Cover over a truck's control electronics; it is also armrest and dash. Datum: the electronics tray's front wall and the midline; x to the rear, mm.

- Tray: x = 0 to 318, y = ±553. Its walls end 52 below the lid's supports, but from y = -543 to -345 the rear wall ends 9 below them.
- Seven supports with M6 threads: (38, ±450), (238, ±510), (38, 120), (228, -40), (418, -535).
- Steering column: 42 thick, through the lid at (389, -456), on its own bracket level with the supports. Three screw heads, 9.5 wide, stand evenly on a 64 circle round it, one of them toward +y.
- Joystick: hangs from the lid at (173, -40), neck 42, two M5 screws at ±(28, 28) from its centre.
- Key switch: 22.5 hole at (153, -450).
- Electronics below need air.
- A forearm leans on it: 200 N.
- Indoors; 120 a year.

A large, shallow, rounded cover at 120 a year suits thermoforming, which needs only one raised tool. ABS forms easily and feels warm under an arm. Sheet of 4 mm draws down to a wall of about 3.

In plan it is an L: a body over the tray, and an arm that runs back to the steering column. It is 63 high, so its skirt hangs 8 below the tops of the tray's walls and overlaps them from outside, except where the arm passes over the rear wall. The sides lean 5 degrees to release from the tool, and the upper edge is rounded at 14, for the arm and for even drawing.

Seven screws hold it, in 8 mm holes that let it grow with heat: over the 1020 mm between the outer screws, ABS grows about 1.6 mm more than the steel tray for 20 degrees. Plain 6.6 mm holes would give 0.6, and the lid would bow; these give 2. Washers 18 mm wide cover them. The screws are tightened only until the washers bear lightly, so that the lid can slide under them, and a nylon patch on each thread keeps them from working loose; liquid thread locker could crack the ABS. The longest free span, at the front edge, is 570 mm, and how far a forearm bends it there is to be tested. The column passes through a 44 hole, and three 12 mm holes clear its screw heads. Steering forces therefore stay in the bracket. Eighteen 8 mm holes, in two rows, let warm air out at the top.

CAD program (FreeCAD, mm):

```python
"""Console lid. Thermoformed armrest and dash, vented at its top.

The program keeps the truck's coordinates: the tray's front wall is at x = 927, the midline at y = 0, and the tops of the lid's supports at z = 1292.
With the steering wheel off its column, and the truck's mast run forward out of the way, the lid lifts 110 and slides forward.
"""

import math
import FreeCAD as App
import Part
from FreeCAD import Vector

DOWN = Vector(0, 0, -1)
SIDES = (-1, 1)  # near, far: the order of every pair of copies
CLEARANCE = {3: 3.4, 4: 4.5, 5: 5.5, 6: 6.6, 8: 9, 10: 11, 12: 13.5, 16: 17.5}  # ISO 273, medium


def corners(dx, dy, x=0, y=0):
    return [(x + i * dx, y + j * dy) for i in SIDES for j in SIDES]


def ring(pitch_d, count, start=0):
    return [(pitch_d / 2 * math.cos(a), pitch_d / 2 * math.sin(a)) for a in (math.radians(start + 360 * k / count) for k in range(count))]


def paired(*points):
    """Each (x, y) on the near and on the far side."""
    return [(x, s * y) for x, y in points for s in SIDES]


LID_PLAN, LID_Z0, LID_Z1, LID_T, LID_DRAFT = (917, 1252, 1420, 563, -365), 1232, 1295, 3, 5
LID_SPACERS, DASH_SPACER = paired((965, 450), (1165, 510)) + [(965, 120), (1155, -40)], (1345, -535)
WHEEL_AT, WHEEL_SCREWS, JOYSTICK_AT, JOYSTICK_SCREWS = (1316, -456), ring(64, 3, 90), (1100, -40), corners(28, 28)[::3]
KEY_SWITCH_AT, LID_VENTS, LID_VENT_D, HEAD_HOLE = (1080, -450), [(x, y) for x in (945, 1215) for y in range(-320, 321, 80)], 8, 12
COLUMN_HOLE = 44
LID_HOLE = 8  # for the M6 screws: lets the lid grow with heat, under washers 18 wide
PANEL_HOLE = 22.5  # IEC 60947-5-1 push buttons


def on(place, pattern):
    """The places of a hole pattern on a unit."""
    return [(place[0] + x, place[1] + y) for x, y in pattern]


def outline(z, *points):
    """A closed outline at that height; a corner is (x, y, radius), and square before it is rounded."""
    arcs = []
    for k, (x, y, radius) in enumerate(points):
        corner = Vector(x, y, z)
        before, after = points[k - 1], points[(k + 1) % len(points)]
        u = (Vector(before[0], before[1], z) - corner).normalize() * radius
        v = (Vector(after[0], after[1], z) - corner).normalize() * radius
        arcs.append((corner + u, corner + (u + v) * (1 - math.sqrt(0.5)), corner + v))
    edges = []
    for k, (start, middle, end) in enumerate(arcs):
        edges.append(Part.Arc(start, middle, end).toShape())
        edges.append(Part.LineSegment(end, arcs[(k + 1) % len(arcs)][0]).toShape())
    return Part.Wire(edges)


def drill(d, depth, way, *starts):
    return [Part.makeCylinder(d / 2, depth, start, way) for start in starts]


def at_height(z, points):
    return [Vector(x, y, z) for x, y in points]


def lid_body(inset, z0=LID_Z0):
    x0, x1, x2, half, dash = LID_PLAN
    top = LID_Z1 - inset
    wires = []
    for z in (z0, top):
        i = inset + (z - LID_Z0) * math.tan(math.radians(LID_DRAFT))
        wires.append(outline(z, (x0 + i, i - half, 24 - i), (x2 - i, i - half, 40 - i), (x2 - i, dash - i, 60 - i), (x1 - i, dash - i, 50 + i), (x1 - i, half - i, 24 - i), (x0 + i, half - i, 24 - i)))
    body = Part.makeLoft(wires, True, True)
    return body.makeFillet(14 - inset, [e for e in body.Edges if e.CenterOfMass.z > top - 0.1])


lid = lid_body(0).cut(lid_body(LID_T, LID_Z0 - 1))

holes = drill(LID_HOLE, LID_T, DOWN, *at_height(LID_Z1, LID_SPACERS + [DASH_SPACER]))
holes += drill(CLEARANCE[5], LID_T, DOWN, *at_height(LID_Z1, on(JOYSTICK_AT, JOYSTICK_SCREWS)))
holes += drill(HEAD_HOLE, LID_T, DOWN, *at_height(LID_Z1, on(WHEEL_AT, WHEEL_SCREWS)))
holes += drill(LID_VENT_D, LID_T, DOWN, *at_height(LID_Z1, LID_VENTS))
holes += drill(COLUMN_HOLE, LID_T, DOWN, *at_height(LID_Z1, [WHEEL_AT, JOYSTICK_AT]))
holes += drill(PANEL_HOLE, LID_T, DOWN, Vector(*KEY_SWITCH_AT, LID_Z1))

result = lid.cut(holes)
Part.show(result)
```
